Design the right-hand side cover of the machine's fixed stand, six a year.

Datum: x from the stand's mid-plane, y back from its front face, z from the floor.
- The roof sheet ends at x = 580, y = 0 and y = 900; its underside is at z = 2,148.
- The frame's side wall is at x = 435. M6 threads to hold the cover are at x = 485, just inside front and rear faces, at z = 200, 1,100 and 2,000.
- The rear cover's edge is at x = 453.
- A door leaf 712 x 1,877, about 23 kg, hangs in this side, centred at y = 490, z = 1,002.5, with weld-on hinges at its rear edge.
- At the rear, x = 520: sockets of 25 mm at z = 500 and 20 mm at 650, and two 22 mm switches at 1,200 and 1,300.

The floor plates' top lies at z = 6 and is mopped. No sharp edges outside.

One sheet can cover the side and return round both corners, so no seam shows there. It is 2 mm DC01, laser-cut flat with all its openings, then folded twice on the brake and powder-coated. The steel also takes the welded hinges.

The returns reach in to x = 447 at the front and 455 at the rear, 2 mm short of the rear cover. Three 8 mm holes in each meet the M6 threads with 2 mm of play for fitting. The sheet starts at z = 12, which leaves 6 mm over the wet floor plates.

The door opening is 720 x 1,885, which leaves 4 mm round the leaf. Behind it a 50 mm strip carries the hinges, stiffened by the rear fold. The opening's corners are rounded to 3 mm.

Sockets and switches sit in the rear return, each hole 0.3 mm over its size.

The part in CadQuery (millimetres):

```python
"""Right stand panel. The stand's front face, y = 0 in the brief, lies at y = 1720 here."""

import cadquery as cq

PANEL, BEND_R = 2, 3  # the sheet's thickness and inside bend radius
BEAM_X = 425
STAND_HALF, STAND_Y, STAND_H, STAND_LOW = 580, (1720, 2620), 2150, 12
STAND_SIDE_T = 20
STAND_OUT = BEAM_X + STAND_SIDE_T / 2
CLEAT_ZS = (200, 1100, 2000)
CLEAT_HOLE = 50
REAR_HALF = 453
DOOR_Y = (1850, 2570)
DOOR_Z = (60, 1945)
INLET_X = 520
MAINS_INLET = (25, 500)
CONSOLE_INLET = (20, 650)
STAND_STOP = (22, 1300)
OVERRIDE_SWITCH = (22, 1200)


def stand_panel():
    """The right side of the stand, returned at front and back."""
    front, back = STAND_Y
    outline = [
        (STAND_OUT + 12, front),
        (STAND_HALF, front),
        (STAND_HALF, back),
        (REAR_HALF + 2, back),
        (REAR_HALF + 2, back - PANEL),
        (STAND_HALF - PANEL, back - PANEL),
        (STAND_HALF - PANEL, front + PANEL),
        (STAND_OUT + 12, front + PANEL),
    ]
    sheet = (
        cq.Workplane("XY", origin=(0, 0, STAND_LOW))
        .polyline(outline)
        .close()
        .extrude(STAND_H - PANEL - STAND_LOW)
    )
    sheet = (
        sheet.edges("|Z")
        .filter(lambda e: abs(e.Center().x - (STAND_HALF - PANEL)) < 0.01)
        .fillet(BEND_R)
    )
    sheet = sheet.edges("|Z and >X").fillet(BEND_R + PANEL)

    door = (
        cq.Workplane("YZ", origin=(STAND_HALF - PANEL, sum(DOOR_Y) / 2, sum(DOOR_Z) / 2))
        .rect(DOOR_Y[1] - DOOR_Y[0], DOOR_Z[1] - DOOR_Z[0])
        .extrude(PANEL)
        .edges("|X")
        .fillet(3)
    )
    screws = (
        cq.Workplane("XZ", origin=(0, back, 0))
        .pushPoints([(STAND_OUT + CLEAT_HOLE, z) for z in CLEAT_ZS])
        .circle(8 / 2)
        .extrude(back - front)
    )
    return sheet.cut(door).cut(screws)


panel = stand_panel()
for d, z in (MAINS_INLET, CONSOLE_INLET, STAND_STOP, OVERRIDE_SWITCH):
    inlet = (
        cq.Workplane("XZ", origin=(INLET_X, STAND_Y[1], z))
        .circle((d + 0.3) / 2)
        .extrude(PANEL)
    )
    panel = panel.cut(inlet)

result = panel
```
